Between a mixer's driven shaft and its pull-off rubber cup there is one part, which also keeps the cup from spinning. Take the shaft's axis and top end as datum. The shaft is knurled, 9.5 mm thick and 24.8 long, with a groove 2 wide and 8 across, 11.8 mm down. The cup's socket is 13.7 mm square with R3 corners and 11 deep; its bead, 2.8 high and 12.7 across inside, is centred 3.5 mm down. A rubber strap 5.7 mm high, with a 4.5 mm eye to be stretched to 5, holds the part 35 mm from the axis, from 20 to 25.7 mm down. Screw heads pass 18.1 mm down and the housing's underside is 11 down. It circles at 3 mm radius and 3000 rpm; the strap pulls 3 N, the cup is pushed sideways with 13 N and pulled off with 50. It meets water and ethanol. Make 10,000 yearly.

Post, arm and peg come in one shot if the part is moulded straight onto the shaft. The plastic fills the shaft's knurl and groove, so no screw or glue is needed. PA6 with 30% glass keeps the arm stiff and light, which matters at 30 g.

The post is about 14 mm square, so the rubber socket grips it all round. A groove 0.65 mm deep with 30 degree flanks takes the bead, so the cup snaps on yet slides off under a pull. At that groove 1.6 mm of plastic still covers the shaft.

The arm is 3.5 mm thick and 10 wide, from 13.5 to 17 mm down. That leaves 1.1 mm over the screw heads and 2.5 under the housing. At its end hangs a 5 mm peg. Its tapered head widens to 6.6 mm, so the strap's eye stretches over it and can't drop off. The undercuts at groove and peg need slides in the mould.

The part in FreeCAD (millimetres):

```python
"""Carrier. Drawn on the shaft's axis, z up from the arm's underside, which lies 17 mm below the shaft's top end."""

import math
import FreeCAD as App
import Part
from FreeCAD import Vector

LEAF_T = 0.38
BAR_T = 1.9
STRUT_L = 50
BALLAST_Z = 28
PLATE_T = 3.04
PLATE_Z = BALLAST_Z + STRUT_L
PLATE_TOP = PLATE_Z + PLATE_T
LEAF_Z = PLATE_TOP
CLAMP_TOP = LEAF_Z + LEAF_T + BAR_T
SHAFT_L = 20
ECCENTRIC_H = 34.5
SHAFT_BORE_L = 13
ECCENTRIC_Z = PLATE_Z + SHAFT_L - SHAFT_BORE_L
ECCENTRIC_TOP = ECCENTRIC_Z + ECCENTRIC_H
END_PLAY = 0.3  # the shaft's shoulder lies this far below ECCENTRIC_TOP
HEAD_Z = ECCENTRIC_TOP - END_PLAY
ARM_Z = 127
ARM_T = 3.5
ARM = 35
PIVOT_D = 5
LINK_POST = 35
LINK_Z = CLAMP_TOP + LINK_POST
PEG_L = ARM_Z - LINK_Z
HEAD_D = 9.5
KEY_Z, KEY_W, KEY_D = 11, 2, 8  # groove for the carrier
POST, POST_R, POST_TOP = 14, 3, 144
HEAD_L = POST_TOP - HEAD_Z
WAIST = 0.65
WAIST_H = 2.8
WAIST_DROP = 3.5
UP = Vector(0, 0, 1)


def tan(degrees):
    return math.tan(math.radians(degrees))


def rounded_square(width, radius, z):
    c = width / 2 - radius
    corners = ((c, c), (-c, c), (-c, -c), (c, -c))
    arcs = [Part.makeCircle(radius, Vector(x, y, z), UP, 90 * i, 90 * i + 90) for i, (x, y) in enumerate(corners)]
    edges = []
    for i, arc in enumerate(arcs):
        following = arcs[(i + 1) % 4]
        edges += [arc, Part.makeLine(arc.Vertexes[-1].Point, following.Vertexes[0].Point)]
    return Part.Wire(edges)


def make_head_shaft():
    """Drawn up from the shoulder at its lower end, with the groove that the plastic fills; the knurl is left out."""
    shaft = Part.makeCylinder(HEAD_D / 2, HEAD_L)
    groove = Part.makeCylinder(HEAD_D, KEY_W, Vector(0, 0, KEY_Z))
    groove = groove.cut(Part.makeCylinder(KEY_D / 2, KEY_W, Vector(0, 0, KEY_Z)))
    return shaft.cut(groove)


def waist():
    """The groove round the post, and the bead in the cup's socket that snaps into it."""
    side, h = POST + 2, WAIST_H / 2
    band = Part.makeBox(side, side, WAIST_H, Vector(-side / 2, -side / 2, -h))
    width, radius, flare = POST - 2 * WAIST, POST_R - WAIST, h * tan(30)
    core = Part.makeLoft([
        rounded_square(width + 2 * flare, radius + flare, -h),
        rounded_square(width, radius, 0),
        rounded_square(width + 2 * flare, radius + flare, h),
    ], True, True)
    return band.cut(core)


# arm
inset = ARM_T * tan(1)
hub = Part.makeCone(9.2, 9.2 - inset, ARM_T)
section = Part.makePolygon([
    Vector(-5, -ARM, 0),
    Vector(5, -ARM, 0),
    Vector(5 - inset, -ARM, ARM_T),
    Vector(-5 + inset, -ARM, ARM_T),
    Vector(-5, -ARM, 0),
])
bar = Part.Face(section).extrude(Vector(0, ARM, 0))
tip = Part.makeCone(5, 5 - inset, ARM_T, Vector(0, -ARM, 0), UP, 180)
tip = tip.rotated(Vector(0, -ARM, 0), UP, 180)

# post
top = POST_TOP - ARM_Z
inset = (top - ARM_T) * tan(0.6)
post = Part.makeLoft([
    rounded_square(POST + 0.2, POST_R, ARM_T),
    rounded_square(POST + 0.2 - 2 * inset, POST_R - inset, top),
], True, True)
post = post.makeChamfer(0.8, [e for e in post.Edges if e.CenterOfMass.z > top - 0.01])
post = post.cut(waist().translated(Vector(0, 0, top - WAIST_DROP)))

# peg, whose head keeps the link on
peg = Part.makeCylinder(PIVOT_D / 2, PEG_L, Vector(0, -ARM, -PEG_L))
peg_head = Part.makeCone(PIVOT_D / 2 - 0.3, PIVOT_D / 2 + 0.8, 2, Vector(0, -ARM, -PEG_L - 2))

carrier = hub.multiFuse([bar, tip, post, peg, peg_head]).removeSplitter()
carrier = carrier.cut(make_head_shaft().translated(Vector(0, 0, HEAD_Z - ARM_Z)))

result = carrier.removeSplitter()
Part.show(result)
```
